The top of an instrument case is only 0.8 mm steel, yet it carries a cable connector that people lean on. A part under it must spread that load: 40 N sideways, 50 mm above the top. Datum: centre of the top's underside; x across, y along.

- Space: 45 mm in y, 25 mm in x.
- Case screws, M2.5, come down at x ±8.2, y ±19.3.
- Connector: 12 mm thread with a flat 5.3 mm from its axis towards −y, at x 0, y 12.5. It clamps this part and the top together.
- Three switches at x 0, y −17.5, −9.5 and −1.5, up to 8 mm wide, stay reachable.
- Two 3 mm lamps pass through at x 8.2, y −2.4 and 2.2.
- A circuit board hangs below on M2.5 screws at (−8.2, 1.2) and (8.2, −15.4).

1,500 a year, indoors.

Bending stiffness grows with the cube of thickness, so 2 mm of steel is over 15 times as stiff as the 0.8 mm top. The plate is 23 × 44 mm and nearly fills the space, which brings the load close to the case's folds.

The push makes a moment of 40 × 50 = 2,000 N·mm. The plate pries about one long edge, 19.7 mm from the far pair of screws, so those carry about 100 N together, most of it on the one nearer the connector. They thread straight into the plate: 2 mm gives 4.4 pitches, and no loose nuts are needed. The board's two screws, M2.5 × 5, thread in too, but 1.6 mm of board and a 2 mm spacer leave them only 1.4 mm, or 3.1 pitches: enough for a light board.

A D-shaped hole stops the connector turning. One 8.4 mm slot, open at the end, clears all three switches, and a short slot takes both lamps.

S355 is laser-cut flat, then drilled, tapped and zinc-plated.

CAD program (FreeCAD, mm):

```python
"""Backing plate. It leads a side push on the plug out to the folds of the case.

z = 0 is the plate's underside; the case's top lies on it at z = 2."""

import FreeCAD as App
import Part
from FreeCAD import Vector

SMALL_TAP = (2.5, 0.45, 4.8, 6)
PLUG_Y = 12.5
PLUG_HOLE = 12.2
PLUG_FLAT = 5.4
PLATE_W, PLATE_L, PLATE_T, PLATE_R, FORK_W, FORK_Y = 23, 44, 2, 1, 8.4, 2.7
SIDE_X = 8.2
PLATE_SCREWS, PANEL_SCREWS = [(s * SIDE_X, y) for s in (-1, 1) for y in (-19.3, 19.3)], [(-SIDE_X, 1.2), (SIDE_X, -15.4)]
LAMPS, LAMP_HOLE = [(SIDE_X, y) for y in (-2.4, 2.2)], 3.4


def rounded_plate(width, top_y):
    box = Part.makeBox(width, PLATE_L, PLATE_T, Vector(-width / 2, top_y - PLATE_L, 0))
    corners = [e for e in box.Edges if e.BoundBox.ZLength > PLATE_T / 2]
    return box.makeFillet(PLATE_R, corners)


def plug_hole():
    hole = Part.makeCylinder(PLUG_HOLE / 2, PLATE_T)
    below_flat = Part.makeBox(PLUG_HOLE + 2, PLUG_HOLE, PLATE_T + 2,
                              Vector(-PLUG_HOLE / 2 - 1, -PLUG_FLAT - PLUG_HOLE, -1))
    return hole.cut(below_flat)


def lamp_slot():
    (x, y0), (_, y1) = LAMPS
    r = LAMP_HOLE / 2
    outline = Part.Wire([
        Part.Arc(Vector(x + r, y1, 0), Vector(x, y1 + r, 0), Vector(x - r, y1, 0)).toShape(),
        Part.makeLine(Vector(x - r, y1, 0), Vector(x - r, y0, 0)),
        Part.Arc(Vector(x - r, y0, 0), Vector(x, y0 - r, 0), Vector(x + r, y0, 0)).toShape(),
        Part.makeLine(Vector(x + r, y0, 0), Vector(x + r, y1, 0)),
    ])
    return Part.Face(outline).extrude(Vector(0, 0, PLATE_T))


def plate_blank():
    blank = rounded_plate(PLATE_W, PLATE_L / 2)
    blank = blank.cut(rounded_plate(FORK_W, FORK_Y))
    blank = blank.cut(plug_hole().translated(Vector(0, PLUG_Y, 0)))
    return blank.cut(lamp_slot())


plate = plate_blank()
for x, y in PLATE_SCREWS + PANEL_SCREWS:
    plate = plate.cut(Part.makeCylinder(SMALL_TAP[0] / 2, PLATE_T + 2, Vector(x, y, -1)))

result = plate
Part.show(result)
```
